Nozzle bar under a spraying drone's rotor.

- Datum: the axis of the 22 mm rod it hangs from; z = 0 at the rod's lower end, x along the rotor arm, outboard positive.
- Nozzles at x = -185 and 80, a bleed valve at x = 27. Each has a 16 mm stem with a 24 mm collar on top of the bar, and a thread from 14 to 27 mm below the collar for a cap or knob. The nozzles' tips end 40 mm below the collar.
- The rod can be held over 24 mm of its length. It is a tube with a 1 mm wall, and has a 4.1 mm rivet hole at z = 14 on its +y side.
- Load: 50 N in any direction at a nozzle, when it snags.
- It stands in pesticide mist all day and must not hold liquid.
- 40,000 a year.

Three eyes, a socket and a beam in one piece make this a moulding, and PA6-GF30 gives the stiffness.

The beam is 18 mm high, which puts its underside within each stem's thread and leaves 9 mm for the cap. It is an upside-down channel with a 2.5 mm top and walls of about 2.3 mm, so it cools evenly and liquid falls out. Three cross ribs brace the long side.

50 N down at the far nozzle gives 50 x 0.171 m = 8.6 N m beside the socket. The channel's section modulus is about 330 mm³, so 26 MPa.

The worst case is 50 N sideways at that nozzle's tip, because an open channel is weak in twist. Its shear centre lies 6 mm above the bar, so the twist is 50 x 0.046 m = 2.3 N m. With a torsion constant of about 220 mm⁴ and a 2.5 mm top, that is 26 MPa of shear. The 8.6 N m now bends the channel sideways, where its section modulus is about 580 mm³: 15 MPa. Together that makes √(15² + 3 x 26²) = 47 MPa, about half of what moist PA6-GF30 bears.

The eyes are 23 mm across with 16.1 mm bores. The rod's socket rises 24 mm, and a 4.1 mm cross hole takes a rivet besides the glue. Its inner corner is rounded by 0.5 mm.

CAD program (build123d, mm):

```python
"""Crossbar."""

import math
from collections import namedtuple
from functools import cache
from build123d import *

ROD_D = 22
ROD_RIVET = 14
SOCKET_ROUND = 0.5  # at the bottom of a rod's socket, beyond the rod's end
BAR_H = 18
BAR_HALF = 9
NOZZLE_XS = (-185, 80)
VALVE_X = 27
EYE_D = 16
DRAFT = 1
PIN_DRAFT = 0.6
ROOT_ROUND = 1
Y = Vector(0, 1, 0)
Z = Vector(0, 0, 1)
CUT = Mode.SUBTRACT


def sin(degrees):
    return math.sin(math.radians(degrees))


def tan(degrees):
    return math.tan(math.radians(degrees))


def facing(at, direction):
    """The place at a point whose z runs in a direction."""
    return Plane(Vector(at), z_dir=Vector(direction)).location


def peg(at, d, length, draft=0, along=Z):
    """A boss, pin or bore that starts at a point, d across, and widens by its draft."""
    base = Plane(Vector(at), z_dir=Vector(along))
    return Solid.make_cone(d / 2, d / 2 + length * tan(draft), length, base) if draft else Solid.make_cylinder(d / 2, length, base)


def outline(points, radius=0, plane=Plane.XY):
    """A sketch through corner points, rounded by one radius or by one for each corner."""
    radii = radius if isinstance(radius, list) else [radius] * len(points)
    corners, edges, ends = [Vector(*point) for point in points], [], []
    for before, corner, after, r in zip(corners[-1:] + corners, corners, corners[1:] + corners[:1], radii):
        back, on = (before - corner).normalized(), (after - corner).normalized()
        half = back.get_angle(on) / 2
        ends.append((corner + back * (r / tan(half)), corner + (back + on).normalized() * (r / sin(half) - r), corner + on * (r / tan(half))) if r else (corner,))
    for bend, following in zip(ends, ends[1:] + ends[:1]):
        edges += [Edge.make_three_point_arc(*bend)] if bend[1:] else []
        edges.append(Edge.make_line(bend[-1], following[0]))
    return Face(Wire(edges)).locate(plane.location)


def both_sides(half):
    return half + [(x, -y) for x, y in reversed(half)]


def lofted(*sketches, ruled=True):
    with BuildPart() as body:
        loft(sketches, ruled=ruled)
    return body.part


def turned(points, radius=0):
    """A body of revolution about z from (r, z) corners."""
    with BuildPart() as body:
        revolve(outline(points, radius, Plane.XZ), Axis.Z)
    return body.part


def hull(rows, wall=0, ruled=True):
    """A body through rows of rounded rectangles, from its rim on. With a wall: the room in it, open at the rim."""
    shift = math.copysign(wall, rows[0][0] - rows[-1][0])
    sketches = []
    for z, x0, x1, half, r0, r1 in rows:
        corners = both_sides([(x0 + wall, wall - half), (x1 - wall, wall - half)])
        sketches.append(outline(corners, [max(r - wall, 0.4) for r in (r0, r1, r1, r0)], Plane.XY.offset(z + shift)))
    return lofted(*sketches, ruled=ruled)


def rib(x0, x1, y, half, root, tip, draft=1.5, radius=0.5):
    """A drafted rib, pad or pocket that narrows from its root to its tip along z."""
    less = abs(tip - root) * tan(draft)
    return Pos(0, y, 0) * hull([(root, x0, x1, half, radius, radius), (tip, x0 + less, x1 - less, half - less, radius, radius)])


def coved(room, radius, levels):
    """The room in a moulding, with the inside corners of its walls rounded. levels: which of its rings of level edges, counted from below."""
    with BuildPart() as body:
        add(room)
        rings = body.edges().filter_by(lambda edge: edge.bounding_box().size.Z < 0.01).group_by(Axis.Z, tol_digits=2)
        fillet([edge for level in levels for edge in rings[level]], radius)
    return body.part


Bore = namedtuple("Bore", "at along d depth tap thread", defaults=(0, 0))


def drilled(at, along, d, depth):
    return Bore(Vector(at), Vector(along), d, depth)


@cache
def drill_shape(d, depth, tap, thread):
    mouth = [(d / 2, thread), (tap / 2, thread), (tap / 2, -0.5)] if tap else [(d / 2, -0.5)]
    return turned([(0, -0.5), (0, depth), (d / 2, depth - 0.3 * d), *mouth])


def drill(holes):
    """Cuts holes into the piece that is being built; the depth is that of the drill's point."""
    add([facing(hole.at, hole.along) * drill_shape(*hole[2:]) for hole in holes], mode=CUT)


def finished(blank, holes):
    """A moulding, forging or sawn length after the drill jig."""
    with BuildPart() as piece:
        add(blank)
        drill(holes)
    return piece.part


BAR_SOCKET = 24
BAR_HOLES = [drilled((0, 15, ROD_RIVET), -Y, 4.1, 8)]


def bar_pockets(more=0):
    """The channel under the crossbar, between its cross ribs and eyes, and the bores of the eyes."""
    spans = [(NOZZLE_XS[0], -134), (-132, -95), (-93, -56), (-54, NOZZLE_XS[1])]
    low, eyes = -BAR_H - more, (*NOZZLE_XS, VALVE_X)
    with BuildPart() as channel:
        add([rib(x0 - more, x1 + more, 0, BAR_HALF - 2.4 + more, low, more - 2.5, DRAFT, 1.5) for x0, x1 in spans])
        add(peg((0, 0, low), ROD_D + 1.5 + 2 * more, BAR_H - 2.5 + 2 * more, -DRAFT))
        if not more:
            fillet(channel.edges(Select.NEW).filter_by(Plane.XY, reverse=True), 1.5)
            add([peg((x, 0, low), EYE_D + 4.5, BAR_H, DRAFT) for x in eyes], mode=CUT)
            fillet(channel.edges(Select.NEW).filter_by(Plane.XY, reverse=True), 1.5)
            fillet(channel.edges().group_by(Axis.Z)[-1], 1.2)
    return [*channel.solids(), *(peg((x, 0, 0), EYE_D + 0.1 + 2 * more, BAR_H + more, PIN_DRAFT, -Z) for x in eyes)]


@cache
def crossbar_moulding():
    with BuildPart() as bar:
        add(hull([(z, *NOZZLE_XS, half, 2, 2) for z, half in ((-BAR_H, BAR_HALF), (-1.5, BAR_HALF - 0.4), (0, BAR_HALF - 1.8))]))
        add([peg((0, 0, BAR_SOCKET), ROD_D + 5.1, BAR_SOCKET + BAR_H, DRAFT, -Z), *(peg((x, 0, -BAR_H), EYE_D + 7, BAR_H, -DRAFT) for x in (*NOZZLE_XS, VALVE_X))])
        fillet(bar.edges(Select.NEW), ROOT_ROUND)
        add(coved(peg((0, 0, -SOCKET_ROUND), ROD_D + 0.04, BAR_SOCKET + SOCKET_ROUND, PIN_DRAFT), SOCKET_ROUND, [0]), mode=CUT)
        add(bar_pockets(), mode=CUT)
    return bar.part


@cache
def make_crossbar():
    return finished(crossbar_moulding(), BAR_HOLES)


result = make_crossbar()
```
